- Leads air from a blower through a heater into the foot of a drying tank for microscope slides.
- Datums: base top, tank's centre plane, tank's rear face.
- Tank window: 42 x 28 mm, centred 22.5 mm above the base. The tank can shift 1 mm.
- Blower: 50 x 50 x 15 mm, flat on the base over its intake, centred 59 mm behind the tank.
- Heater: 60 wide, 15 deep, 39.5 mm high, centred 23 mm behind the tank, with M3 threads in its top at ±20 mm. Its front-to-back edges are chamfered 1.5 mm, which clears the bends beside the roof.
- An M4 temperature probe must sit in the heated air. Wires enter from the left in a grommet for a 12 mm hole.
- Base studs: M4, 41.5 mm to the right, 35 and 69 mm behind the tank.
- Room: 39 mm to the left, 56 mm to the right, 90 mm back to a beam; a carriage passes 46.5 mm above the base.
- 9 m³/h at about 60 °C, heater surface 120 °C, solvent traces. 200 a year.

All the air must go through the heater, so the duct is a close-fitting box, open below, where the base closes it. It is 304 sheet, 1.5 mm, laser cut, bent and passivated: it stands the heat and solvent traces without a coating. The corners are sealed and the edge is bedded on the base.

Inside it measures 61 x 81.5 x 40 mm. The heater hangs from the roof and nearly fills the section. Above the blower 25 mm stay free for the air to turn forward. The roof is 41.5 mm above the base, 5 mm below the carriage.

The outlet is 38 x 24 mm, 2 mm smaller all round than the tank's window, so a shifted tank doesn't cover it. Air leaves at 0.0025 / 0.00091 = 2.7 m/s. The probe's hole lies 4.5 mm beyond the heater, in the warmed air.

Only 7 mm remain on the left, so the one 17 mm foot, with both stud holes, is on the right.

CAD program (build123d, mm):

```python
"""Dryer duct, drawn in its place in the cabinet: the base top is z = 23.5, the tank's centre plane x = 520 and its rear face y = 221; +X is right, +Y is back."""

from build123d import *

SHEET = 1.5
FLOOR = 22
FLOOR_TOP = FLOOR + SHEET
STATIONS = 14
PITCH = 80
STATION_X = [(n - (STATIONS - 1) / 2) * PITCH for n in range(STATIONS)]
DRYER_X = STATION_X[-1]
WINDOW_R = 3
BULKHEAD_X = 60
DUCT_W = 61
DUCT_H = 40
DUCT_FRONT = 223.5
DUCT_BACK = 308
MOUTH_W, MOUTH_H, MOUTH_Z = 42, 28, 46
HEATER_Y = 244
CLEAR = {3: 3.4, 4: 4.5, 5: 5.5}
X, Y, Z = Vector(1, 0, 0), Vector(0, 1, 0), Vector(0, 0, 1)
SIDES = (-1, 1)


def at(x, y, z, up=Z, along=None):
    """A place whose z points along up: for a screw, from the work toward its head."""
    return Plane((x, y, z), x_dir=along or (Y if abs(up.X) == 1 else X), z_dir=up).location


DUCT_FIX = [at(DRYER_X + DUCT_W / 2 + 11, y, FLOOR) for y in (256, 290)]
HEATER, HEATER_FIX = Pos(DRYER_X, HEATER_Y, FLOOR_TOP + DUCT_H), [Pos(s * 20, 0) for s in SIDES]
PROBE = at(DRYER_X + DUCT_W / 2 + SHEET, 232, MOUTH_Z, X, Z)
BUSHES = [at(BULKHEAD_X, 335, 110, X), at(DRYER_X - DUCT_W / 2 - SHEET, 286, 50, -X)]


def folded(plane, points, t, start, end):
    """Sheet of thickness t on the left of a line through points, with inside radii of t, from start to end along the plane's normal."""
    ways = [(Vector(b) - Vector(a)).normalized() for a, b in zip(points, points[1:])]
    with BuildPart() as strip:
        with BuildSketch(plane.offset(start)):
            with BuildLine():
                marks = [(Vector(points[0]), ways[0])]
                for corner, a, b in zip(points[1:], ways, ways[1:]):
                    setback = (2 * t if a.cross(b).Z > 0 else t) * (a - b).length / (a + b).length
                    marks += [(Vector(corner) - a * setback, a), (Vector(corner) + b * setback, b)]
                marks.append((Vector(points[-1]), ways[-1]))
                for (p, a), (q, b) in zip(marks, marks[1:]):
                    for depth in (0, t):
                        ends = p + Z.cross(a) * depth, q + Z.cross(b) * depth
                        Line(*ends) if a == b else TangentArc(*ends, tangent=a)
                for p, a in (marks[0], marks[-1]):
                    Line(p, p + Z.cross(a) * t)
            make_face()
        extrude(amount=end - start, dir=plane.z_dir)
    return strip.part


def drill(places, d, depth=4):
    with Locations(*places):
        Hole(d / 2, depth)


left, right, top = DRYER_X - DUCT_W / 2 - SHEET, DRYER_X + DUCT_W / 2 + SHEET, FLOOR_TOP + DUCT_H + SHEET
across = [(FLOOR_TOP, left), (top, left), (top, right), (FLOOR_TOP + SHEET, right), (FLOOR_TOP + SHEET, right + 17)]
along = [(DUCT_BACK, FLOOR_TOP), (DUCT_BACK, top), (DUCT_FRONT, top), (DUCT_FRONT, FLOOR_TOP)]
with BuildPart() as p:
    add(folded(Plane.ZX, across, SHEET, DUCT_FRONT + 2 * SHEET, DUCT_BACK - 2 * SHEET))
    add(folded(Plane.YZ, along, SHEET, left + 2 * SHEET, right - 2 * SHEET))
    with BuildSketch(Plane(at(DRYER_X, DUCT_FRONT, MOUTH_Z, Y))):
        RectangleRounded(MOUTH_W - 4, MOUTH_H - 4, WINDOW_R)
    extrude(amount=SHEET, mode=Mode.SUBTRACT)
    drill(DUCT_FIX + [PROBE], CLEAR[4])
    drill([HEATER * f for f in HEATER_FIX], CLEAR[3])
    drill(BUSHES, 12)

result = p.part
```
